- Lifts one corner of a 90 g toy quadcopter; turns clockwise seen from above.
- Datum: the rotor axis, with z = 0 at the top face of the drive post.
- Drive post: 2.9 mm across with two flats 2.4 apart, 3.1 long. A 1.2 x 4 screw with a 2.3 mm head enters its top and needs at least 2 mm of thread there.
- Lift: 22.5 g in hover; 36 g wanted at 19,500 rpm for no more than 2 mN m.
- Room: radius 36, nothing below z −4.3. A fixed guard ring surrounds it at radius 39.
- It strikes curtains, fingers and furniture, and the owner replaces it.
- 400,000 a year, spares not counted.

Strikes decide the material: polypropylene bends where a stiffer plastic would chip. It is injection moulded as one piece with two blades.

- **Diameter.** 70 mm, which leaves 4 mm to the guard ring.
- **Blade.** It is about 12 mm wide at radius 11 and narrows to 8 near the tip. At radius 27 it rises 1.6 mm over 9.7, a pitch of 2π × 27 × 1.6/9.7 = 28 mm. The high, rounded edge leads.
- **Section.** About 1 mm thick over the outer half and cambered. It stays 0.7 mm thick to within 1 mm of the trailing edge so that the mould fills, then closes to 0.2.
- **Hub.** 4.2 mm across. Its bore follows the post's flats with 0.06 mm of play, so the flats take the torque. A 1.6 mm floor rests on the post, which leaves the screw 2.4 mm of thread.

The 36 g of lift is an estimate, to be tested.

The model, in build123d:

```python
"""Propeller CW. The top face of the drive post, here called the spindle, lies at z = 13.8; the brief counts its heights from that face."""

import math
from build123d import *

PLAY = 0.1
SPINDLE_D = 2.9
SPINDLE_FLATS = 2.4
SPINDLE_TOP = 13.8
HUB_D, HUB_Z, HUB_TOP, HUB_PLAY = 4.2, 10.9, 15.4, 0.06
HUB_SCREW_D = 1.2
BLADE = [(0, 2.9, 12.3, -2.9, 12.3, 0.2, 2.2), (2.5, 3.3, 13, -3.3, 11.7, 0.3, 2), (5, 3.6, 13.3, -4.8, 11, 0.4, 1.6), (9.6, 3.7, 13.5, -7.9, 10.1, 0.5, 1.2),
         (11, 3.7, 13.5, -8.5, 10, 0.5, 1.15), (13, 3.8, 13.5, -8.2, 10.2, 0.5, 1.1), (18, 3.9, 13.5, -7.2, 10.9, 0.45, 1), (27, 4.1, 13.5, -5.6, 11.9, 0.4, 1),
         (36, 4.2, 13.5, -3.9, 12.5, 0.3, 1)]
BLADE_EDGE = 0.2  # the land at the trailing edge
FOIL = [(0, 0, 0), (0.01, 0.05, 1.1), (0.2, 1.6, 1), (0.8, 1.3, 1.05), (0.92, 0.3, 1), (1, 0, 0)]
BLADE_TIP, TIP_CORNERS = [(28, 4.4), (33.9, 4.4), (35.2, -4.3), (28, -5.8)], (1.9, 2.4)  # along the blade, toward its leading edge
UP = (Align.CENTER, Align.CENTER, Align.MIN)


def even(rows, count):
    """Rows at even steps, on curves that pass through the given ones and never overshoot them."""
    steps = [math.hypot(b[0] - a[0], max(abs(v - u) for u, v in zip(a[1:], b[1:]))) for a, b in zip(rows, rows[1:])]
    rates = [[(v - u) / h for u, v in zip(a, b)] for a, b, h in zip(rows, rows[1:], steps)]
    slopes = [rates[0], *([2 * p * q / (p + q) if p * q > 0 else 0 for p, q in zip(a, b)] for a, b in zip(rates, rates[1:])), rates[-1]]
    out = []
    for i in range(count):
        s, k = i * sum(steps) / (count - 1), 0
        while k < len(steps) - 1 and s > steps[k]:
            s, k = s - steps[k], k + 1
        t, h = s / steps[k], steps[k]
        out.append([(1 + 2 * t) * (1 - t) ** 2 * a + t * (1 - t) ** 2 * h * p + t * t * (3 - 2 * t) * b + t * t * (t - 1) * h * q
                    for a, b, p, q in zip(rows[k], rows[k + 1], slopes[k], slopes[k + 1])])
    return out


def blade_rows():
    """Sections of both blades, from tip to tip."""
    return even([(-r, -tb, tz, -lb, lz, camber, thick) for r, lb, lz, tb, tz, camber, thick in BLADE[:0:-1]] + BLADE, 61)


def blade_curve(row, face):
    """The back (1), the camber line (0) or the face (-1) of a section. Across the hub the aerofoil turns round."""
    r, b0, z0, b1, z1, camber, thick = row
    turned, points = (1 - math.tanh(r / 2)) / 2, []
    for ahead, (s, c, t) in zip(FOIL, FOIL[::-1]):
        along, arc, swell = (p + (q - p) * turned for p, q in zip(ahead, (1 - s, c, t)))
        points.append((r, b0 + (b1 - b0) * along, z0 + (z1 - z0) * along + camber * arc + face * (BLADE_EDGE + (thick - BLADE_EDGE) * swell) / 2))
    return Edge.make_bezier(*points)


def spindle_section(play=0.0):
    """The spindle's two flats, which drive the propeller."""
    with BuildSketch() as section:
        Circle((SPINDLE_D + play) / 2)
        Rectangle(2 * SPINDLE_D, SPINDLE_FLATS + play, mode=Mode.INTERSECT)
    return section.sketch


def make_propeller_ccw():
    sections = []
    for row in blade_rows():
        back, face = blade_curve(row, 1), blade_curve(row, -1)
        sections.append(Face(Wire([back, Edge.make_line(back @ 1, face @ 1), face, Edge.make_line(face @ 0, back @ 0)])))
    with BuildPart() as prop:
        loft(sections)
        with BuildSketch() as tips:
            Polygon(*BLADE_TIP[::-1], align=None)
            for point, radius in zip(BLADE_TIP[1:], TIP_CORNERS):
                fillet(tips.vertices().sort_by_distance((*point, 0))[0], radius)
            add(tips.sketch.rotate(Axis.Z, 180))
            Rectangle(2 * BLADE_TIP[0][0] + 1, 2 * BLADE_TIP[0][0])
        extrude(amount=HUB_TOP, mode=Mode.INTERSECT)
        with BuildSketch(Plane.XZ) as hub:
            Polygon((0, HUB_Z), (HUB_D / 2 - 0.05, HUB_Z), (HUB_D / 2, BLADE[0][2]), (HUB_D / 2 - 0.1, HUB_TOP), (0, HUB_TOP), align=None)
            fillet(hub.vertices().group_by(Axis.Y)[-1].sort_by(Axis.X)[-1], 0.4)
        revolve(axis=Axis.Z)
        extrude(Pos(0, 0, SPINDLE_TOP) * spindle_section(HUB_PLAY), amount=-SPINDLE_TOP, mode=Mode.SUBTRACT)
        Cylinder(HUB_SCREW_D / 2 + PLAY, HUB_TOP, align=UP, mode=Mode.SUBTRACT)
    return prop.part


with BuildPart() as prop:
    add(make_propeller_ccw().mirror(Plane.XZ))

result = prop.part
```
